A little oil collects under a pump's exhaust filters and is sucked back into the cylinder through a thin line, with up to 1.5 bar across it and a 0.8 mm restrictor at the cylinder end that sets the flow. The line ends in two cutting-ring sockets for 4 mm tube, one level and one upright, whose axes cross at a right angle: the level socket's bottom is 52 mm from the crossing and the upright one's 100.7 mm above it. Allow 24 mm of straight tube at each nut, for 1,200 pumps a year.

Since the restrictor sets the flow, the tube only has to be clearly wider. A 1 mm wall in 4 mm copper leaves a 2 mm bore, with over six times the restrictor's area, and gives the cutting rings a firm wall to grip.

A single bend of 12 mm radius, three tube diameters, turns the line upward. It keeps the tube close to the corner and leaves 40 mm straight on the level leg and 88.7 mm on the upright one, well over the 24 mm that the nuts need. With 18.8 mm in the bend, the cut length is 147.5 mm.

The part in FreeCAD (millimetres):

```python
"""Return tube. The origin is the bottom of the level socket; the tube runs along x and rises along z, and the sockets' axes cross at x = 52."""

import FreeCAD as App
import Part
from FreeCAD import Vector
from math import cos, radians, sin


def polar(r, angle, about=(0, 0)):
    return about[0] + r * cos(radians(angle)), about[1] + r * sin(radians(angle))


STOCK = 2
AXIS_Z = 140
STAGE_Y = 311
STAGE_L = 166
PLATE_T = 18
CELL_PORT = polar(62, 300)
CELL_PORT_Z = PLATE_T - STOCK
SEP_X = 204
SEP_HALF = 96
DECK_Z = 196
BANJO_L, BANJO_ARM = 18, 24
RETURN_Y, RETURN_Z, RETURN_X = STAGE_Y - STAGE_L / 2 - CELL_PORT_Z - BANJO_L / 2, DECK_Z + 5, -SEP_HALF - 2
TUBE_WALL = 1
SOCKET = 10
RETURN_D = 4
RETURN_BEND = 12
RETURN_FROM = Vector(CELL_PORT[0] + BANJO_ARM - SOCKET, RETURN_Y, AXIS_Z + CELL_PORT[1])
RETURN_LEGS = (SEP_X + RETURN_X - BANJO_L / 2 - RETURN_FROM.x, RETURN_Z - BANJO_ARM + SOCKET - RETURN_FROM.z)


def tube(path, d, wall):
    first = path.Edges[0]
    start = first.valueAt(first.FirstParameter)
    direction = first.tangentAt(first.FirstParameter)
    outer = Part.Wire(Part.makeCircle(d / 2, start, direction))
    inner = Part.Wire(Part.makeCircle(d / 2 - wall, start, direction))
    return path.makePipeShell([outer], True, False).cut(path.makePipeShell([inner], True, False))


run, rise = RETURN_LEGS

bend_start = Vector(run - RETURN_BEND, 0, 0)
bend_mid = Vector(run - RETURN_BEND + RETURN_BEND * sin(radians(45)), 0, RETURN_BEND - RETURN_BEND * cos(radians(45)))
bend_end = Vector(run, 0, RETURN_BEND)
path = Part.Wire([
    Part.LineSegment(Vector(0, 0, 0), bend_start).toShape(),
    Part.Arc(bend_start, bend_mid, bend_end).toShape(),
    Part.LineSegment(bend_end, Vector(run, 0, rise)).toShape(),
])

result = tube(path, RETURN_D, TUBE_WALL)
Part.show(result)
```
